Design the top cover of a stand-on scooter. The origin is the middle of the wheel axis: x forward, y left, z up.

It lies on a cast chassis whose flat top is at z 14.5, about 364 mm wide; under the feet it runs from x -96 to 84.5. Eight M4 screws with 12 mm washers come from above at x ±62, y ±84 and ±152; the washers seat at z 20.5, above 8.5 mm holes in the foot plates. Two foot plates, 194 × 122 mm with their mats, centred near y ±118, land at z 17 with up to 1.2 kN each. Rubber domes pass 18 mm holes at x ±44, y ±118.

Between the feet it carries a display strip, 23 mm wide: straight, 22° from vertical, up to x 75, z 108, then over a 43 mm radius to level. A board 16 mm wide sits behind the strip, and above it, near z 100, a push button whose nut is 16.2 mm over its corners. A 26.6 mm hub leaves the rear at z -14, and a 15 mm charge socket faces forward at z -2. A hand column, 32 mm deep and 28 mm wide, rises behind the strip: the front of its foot is at x -93, z 29, where it leans 39° forward, and it swings 15° to each side about the hub's axis. Fenders close the ends from y 182. Outdoor use; 30,000 a year.

The feet decide the deck. Under each foot plate the shell is a 2.5 mm floor lying flat on the chassis, so the rider's weight mostly just squeezes it. Only the plate's front edge overhangs the chassis, by up to 9.5 mm. The plate is hollow and stands on its rim and ribs: spread evenly over these, 1.2 kN puts about 80 N there, most of it at the rim; on a strip 115 mm wide that bends the floor to about 6 MPa, and a hard lean on the toes may double it, against some 40 MPa for ABS. Around these wells the top is 4 mm thick. ABS is enough for that, and one injection moulding forms deck, skirt and hump.

Eight 8 mm posts rise to z 20.5 and carry the washers, so the screws hold the shell without pinching the foot plates. Their holes are 4.8 mm for M4: the outer ones lie 304 mm apart, and the moulding's shrinkage varies over that length.

The hump is 64 mm wide above its blend and tops out at z 135, with a flat ridge and round crown for the strip. A slot about 18 mm wide behind the strip lets the board and the button's nut through. It faces forward, across the mould's opening, so it takes the tool's one slide. The other walls lean for an upward draw. Arched notches, open downward, clear the hub and the charge socket, so the shell drops on from above.

The part in CadQuery (millimetres):

```python
"""Deck shell."""

import math
import cadquery as cq

DRAFT = 2
COARSE_HOLE = 4.8  # ISO 273 coarse, for M4 screws that lie far apart
CHASSIS_TOP = 14.5
SPLIT = -14
both = lambda *spots: [(x, side * y) for x, y in spots for side in (1, -1)]
SOCKET_Z = -2
DECK_TOP, WELL_Z, SHELL_WALL = 18.5, 17, 2.5
DECK_FRONT, DECK_REAR, DECK_LOW, DECK_SPAN = (115, 100.5), (-111.5, -100.5), -26, 200  # in the middle and at the span
SKIRT = [(0, -18.5), (62, -18.5), (110, -12.5), (152, -3.5), (DECK_SPAN, 3)]  # lower edge: (y, z)
DECK_ENDS = [(64, 181.8), (86, 184), (102, 187.5), (125, 187.5)]  # where it meets a fender: (x, y)
HUMP = [(15.5, -101, 111.5, 54), (20, -98, 111, 50), (24, -94, 110, 42), (30, -88, 108.5, 35), (40, -78, 105, 32), (62, -58, 96, 29.5),
        (92, -34, 84, 24.5), (112, -16, 76, 19.5), (124, -4, 68, 16), (132, 8, 58, 13), (137, 21, 44, 9)]
HUMP_ROOM = [(10, -102, 108.5, 51), (17, -96, 108, 48), (21.5, -92, 107.5, 39.5), (29, -85.5, 106, 32.4), (40, -74.5, 102, 29.4), (62, -54.5, 93, 27),
             (92, -30.5, 81, 22), (111, -13.5, 73.5, 17.2), (122.5, -2, 66, 13.8), (130, 9.5, 56.5, 10.8), (134.5, 22, 43, 7)]
FACET_AT = (75, 108)
FACET_LEAN = 22
FACET_R = 43
STRIP_SLOT = (32, 111, 18)
MAT_Y = 118
MAT_PLAN = [(93, 61, 11), (-93, 61, 11), (-98, -65, 17), (-42, -53, 150), (42, -53, 150), (98, -65, 17)]
FOOT_POSTS = both((62, 34), (-62, 34))
DOMES = [(44, 0), (-44, 0)]
POST_TOP = 20.5
POST_D = 8
DOME_HOLE = 18
on_deck = lambda spots: both(*[(x, MAT_Y + y) for x, y in spots])


def outline(*corners):
    """A flat closed wire through (u, v) or (u, v, corner radius)."""
    flat = cq.Face.makeFromWires(cq.Wire.makePolygon([cq.Vector(*c[:2]) for c in corners], close=True))
    for u, v, r in (c for c in corners if len(c) > 2):
        corner = min(flat.Vertices(), key=lambda p: math.dist(p.toTuple(), (u, v, 0)))
        flat = flat.fillet2D(r, [corner])
    return flat.outerWire()


def mirrored(points):
    """A half profile (u, v) and its image in u = 0, from -u to +u."""
    return [(-p[0], *p[1:]) for p in points[::-1] if p[0]] + list(points)


def even(rows, count):
    """Rows at even steps, on curves that pass through the given ones and never overshoot them."""
    steps = [math.dist(a, b) for a, b in zip(rows, rows[1:])]
    rates = [[(v - u) / h for u, v in zip(a, b)] for a, b, h in zip(rows, rows[1:], steps)]
    slopes = [rates[0], *([2 * p * q / (p + q) if p * q > 0 else 0 for p, q in zip(a, b)] for a, b in zip(rates, rates[1:])), rates[-1]]
    out = []
    for i in range(count):
        s, k = i * sum(steps) / (count - 1), 0
        while k < len(steps) - 1 and s > steps[k]:
            s, k = s - steps[k], k + 1
        t, h = s / steps[k], steps[k]
        out.append([(1 + 2 * t) * (1 - t) ** 2 * a + t * (1 - t) ** 2 * h * p + t * t * (3 - 2 * t) * b + t * t * (t - 1) * h * q for a, b, p, q in zip(rows[k], rows[k + 1], slopes[k], slopes[k + 1])])
    return out


def arch(a, b, rise, full):
    """Half an oval from a to b that stands out by the vector rise. full: 2 is an ellipse, 4 nearly square."""
    a, b, rise = cq.Vector(a), cq.Vector(b), cq.Vector(rise)
    half = (a - b) * 0.5
    turns = [k * math.pi / 400 for k in range(401)]
    highs = [math.sin(t) ** (2 / full) if 0 < k < 400 else 0 for k, t in enumerate(turns)]
    fine = [b + half + half * math.copysign(abs(math.cos(t)) ** (2 / full), math.cos(t)) + rise * h for t, h in zip(turns, highs)]
    run = [0]
    for p, q in zip(fine, fine[1:]):
        run.append(run[-1] + (q - p).Length)
    points = [a]
    for k in range(1, 16):
        s = run[-1] * k / 16
        i = sum(r <= s for r in run) - 1
        points.append(fine[i] + (fine[i + 1] - fine[i]) * ((s - run[i]) / (run[i + 1] - run[i])))
    points.append(b)
    tangents = [(rise * way).normalized() * (run[-1] / 16) for way in (1, -1)]
    return cq.Edge.makeSpline(points, tangents=tangents, parameters=list(range(17)), scale=False)


def oval(a, b, rise, full):
    return cq.Wire.assembleEdges([arch(a, b, rise, full), arch(b, a, cq.Vector(rise) * -1, full)])


def deck_body(wall, top=DECK_TOP):
    def level(z):
        less = wall + (z - DECK_LOW) * math.tan(math.radians(DRAFT))
        (front_mid, front), (rear_mid, rear) = DECK_FRONT, DECK_REAR
        return (
            cq.Workplane("XY", origin=(0, 0, z))
            .moveTo(front - less, -DECK_SPAN)
            .bezier([(2 * front_mid - front - less, 0), (front - less, DECK_SPAN)], includeCurrent=True)
            .lineTo(rear + less, DECK_SPAN)
            .bezier([(2 * rear_mid - rear + less, 0), (rear + less, -DECK_SPAN)], includeCurrent=True)
            .close()
            .val()
        )

    deck = cq.Workplane(obj=cq.Solid.makeLoft([level(DECK_LOW), level(top)], True))
    return deck.faces(">Z").edges(">X or <X").fillet(3.5 if top == DECK_TOP else 1.2)


def below(edge):
    """All that lies under an edge given as (y, z), on both sides."""
    points = [(y, z, 120) for y, z in edge[1:-1]]
    profile = outline(*mirrored([*points, edge[-1], (edge[-1][0], -80)]))
    return cq.Workplane("YZ", origin=(-160, 0, 0)).placeSketch(cq.Sketch().face(profile)).extrude(320)


LEAN = math.radians(FACET_LEAN)
FACET = cq.Plane((FACET_AT[0], 0, FACET_AT[1]), (-math.sin(LEAN), 0, math.cos(LEAN)), (0, 1, 0))  # side view, out along its y


def under_ridge(out, low, rear):
    """All under the facet's side view, out above it: straight from low, over the crown, and level on for rear."""
    turn = math.radians(90 - FACET_LEAN)
    on_crown = lambda a: ((FACET_R + out) * math.sin(a), (FACET_R + out) * math.cos(a) - FACET_R)
    return (
        cq.Workplane(FACET)
        .moveTo(low, out)
        .lineTo(0, out)
        .threePointArc(on_crown(turn / 2), on_crown(turn))
        .line(rear * math.cos(turn), -rear * math.sin(turn))
        .lineTo(low, -250)
        .close()
        .extrude(70, both=True)
    )


def hump_body(rows, wall):
    levels = [oval(((a + b) / 2, w, z), ((a + b) / 2, -w, z), ((b - a) / 2, 0, 0), 2.7) for z, a, b, w in even(rows, 30)]
    return cq.Workplane(obj=cq.Solid.makeLoft(levels)).intersect(under_ridge(-wall, -130, 180))


def mat_wells():
    """The recesses for both mats, 1 mm wider than the mats all round."""
    plan = cq.Sketch().face(outline(*MAT_PLAN).offset2D(1)[0])
    left = cq.Workplane("XY", origin=(0, MAT_Y, DECK_TOP + 3)).placeSketch(plan).extrude(WELL_Z - DECK_TOP - 3, taper=5)
    return left, left.rotate((0, 0, 0), (0, 0, 1), 180)


def notch(d, z, start, end):
    """An arched opening along x, open downward."""
    return (
        cq.Workplane("YZ", origin=(start, 0, z))
        .moveTo(-d / 2, 0)
        .threePointArc((0, d / 2), (d / 2, 0))
        .lineTo(d / 2 + 1, -30)
        .lineTo(-d / 2 - 1, -30)
        .close()
        .extrude(end - start)
    )


def shell_ends():
    """The block between the fenders, its walls leaning in by 0.6 degrees."""
    height = DECK_TOP + 1 - DECK_LOW
    by = height * math.tan(math.radians(0.6))
    low = [cq.Vector(x, side * y, DECK_LOW) for side in (1, -1) for x, y in mirrored(DECK_ENDS)[::side]]
    high = []
    for a, b, c in zip(low[-1:] + low[:-1], low, low[1:] + low[:1]):
        u, v = (b - a).normalized(), (c - b).normalized()
        high.append(b + (v - u) * (by / v.cross(u).z) + cq.Vector(0, 0, height))
    walls = [[low[i - 1], low[i], high[i], high[i - 1]] for i in range(len(low))]
    faces = [cq.Face.makeFromWires(cq.Wire.makePolygon(points, close=True)) for points in (low, high, *walls)]
    return cq.Workplane(obj=cq.Solid.makeSolid(cq.Shell.makeShell(faces)))


def strip_slot(end=FACET_AT[0] + 40):
    low, high, wide = STRIP_SLOT
    start = FACET_AT[0] - 9
    return (
        cq.Workplane("YZ", origin=(start, 0, (low + high) / 2))
        .placeSketch(cq.Sketch().rect(wide - 0.6, high - low).vertices().fillet(1.5).reset())
        .extrude(end - start, taper=-1)
    )


left_well, right_well = mat_wells()
posts = cq.Workplane("XY", origin=(0, 0, WELL_Z)).pushPoints(on_deck(FOOT_POSTS)).circle(POST_D / 2).extrude(POST_TOP - WELL_Z, taper=1)
post_holes = cq.Workplane("XY", origin=(0, 0, CHASSIS_TOP)).pushPoints(on_deck(FOOT_POSTS)).circle(COARSE_HOLE / 2).extrude(POST_TOP - CHASSIS_TOP, taper=-1)
dome_holes = cq.Workplane("XY", origin=(0, 0, CHASSIS_TOP)).pushPoints(on_deck(DOMES)).circle(DOME_HOLE / 2).extrude(WELL_Z - CHASSIS_TOP)

shell = (
    deck_body(0)
    .intersect(shell_ends())
    .union(hump_body(HUMP, 0))
    .cut(deck_body(SHELL_WALL, CHASSIS_TOP))
    .cut(hump_body(HUMP_ROOM, SHELL_WALL))
    .cut(below(SKIRT))
    .cut(left_well)
    .cut(right_well)
    .union(posts)
    .cut(post_holes)
    .cut(dome_holes)
    .cut(strip_slot())
    .cut(notch(30, SPLIT, -120, -104))
    .cut(notch(17, SOCKET_Z, 108, 120))
)

result = shell
```
